We need the plate that fixes the lower hinge to the front of a lab fridge, 2,000 a year. It carries the whole weight of the glass door: 23 kg, or 226 N, acting 59 in front of the cabinet's face.

Take the hinge axis and the door's lower edge as datums. Two M6 threads in the cabinet lie 3 above that edge, one 57 inboard of the axis and one 9 outboard. An 8 mm hinge arm will be welded to your front face, from 9 to 17 below the edge, and from 52 inboard to 17 outboard. A stop block, 14 wide and centred on the axis, lies on the arm and rises to 4 below the edge.

The cabinet ends 7 below the door's edge. Under it, a castor bracket's 3 mm web ends flush with the cabinet's face, 26 to 29 below the edge. The gasket's sealing face starts 14.5 above the edge, and the cabinet's side is 20 outboard. The turning door comes within about 9 of the cabinet's face. Floors get mopped.

The door's weight tries to pull the top of this plate off the cabinet, so what matters is how far below the screws it can press back. If it ended with the cabinet, that would be 10, and the screws would carry 226 x 59 / 10 = 1,330 N. I take it down past the castor bracket's web, about 30 below the screws, which cuts the pull to some 440 N for the pair.

That makes it 48 high. Its top stays 1.5 under the gasket's sealing face. It is 88 wide, which takes in both screws and the arm's 69 mm weld, and it stops 2.5 short of the cabinet's side.

It is 5 thick, laser cut from S355, which welds well, and zinc plated after welding. The screws are countersunk: the door's corner passes about 4 in front of the plate, and raised M6 heads, 3.3 high, would leave about 1 or less. The corners have a radius of 3, and there are two 6 mm holes below the arm.

The model, in build123d:

```python
"""Hinge plate. The origin is the middle of its front face; x points outboard, y up and z away from the cabinet.
The hinge axis is at x = 26.5, and the door's lower edge at y = 11."""

from build123d import *

W = 697
D = 867
X = W / 2
FRONT = -D / 2
FACE = FRONT + 83  # the cabinet's front, on which the gasket seals
T = 0.8
T_DECK = 1.2
FLANGE = 40
NUT_PITCH = 66
DOOR_H = 1681
Z_DOOR = 997.5
DOOR_LOW, DOOR_TOP = Z_DOOR - DOOR_H / 2, Z_DOOR + DOOR_H / 2
HINGE_X = X - FLANGE / 2
HINGE_Y = FRONT + 24
HINGE_T = 5
ARM_T = 8
BRACKET_T = 4
SUNK_D = 13.44
TUBE = 30
TO_FRONT = (90, 0, 0)
DOWN = (0, 180, 0)
HINGE = Pos(HINGE_X, HINGE_Y)
HINGE_PLATE = Location((X - 46.5, FACE - HINGE_T, 146), TO_FRONT)
ENDS = [Pos(0, 0, DOOR_LOW), Location((0, 0, DOOR_TOP), (180, 0, 0))]
NUT_STRIPS = [q for s, end in zip((1, -1), ENDS) for q in (
    Location((s * (HINGE_PLATE.position.X + 2.5), FACE + T, 160), TO_FRONT), Location((s * HINGE_X, FACE + T + T_DECK, 1896), (90, 0, 90)),
    HINGE * end * Location((-TUBE / 2 - NUT_PITCH / 2 - 9, 0, T), DOWN))]
LOWER_SCREWS, UPPER_SCREWS, PIVOT_SCREWS, SPARE_LOWER, SPARE_UPPER, SPARE_PIVOT = (
    [p * Pos(x, 0, T + t) for x in (-NUT_PITCH / 2, NUT_PITCH / 2)] for p, t in zip(NUT_STRIPS, (HINGE_T, T_DECK + BRACKET_T, ARM_T, 0, T_DECK, 0)))


def sink(place, seats):
    """Countersunk holes for M6."""
    with Locations(*[place.inverse() * s for s in seats]):
        CounterSinkHole(3.3, SUNK_D / 2, counter_sink_angle=90)


with BuildPart() as p:
    with BuildSketch():
        RectangleRounded(88, 48, 3)
        with Locations((-30, -13), (12, -15)):
            Circle(3, mode=Mode.SUBTRACT)
    extrude(amount=-HINGE_T)
    sink(HINGE_PLATE, LOWER_SCREWS)

result = p.part
```
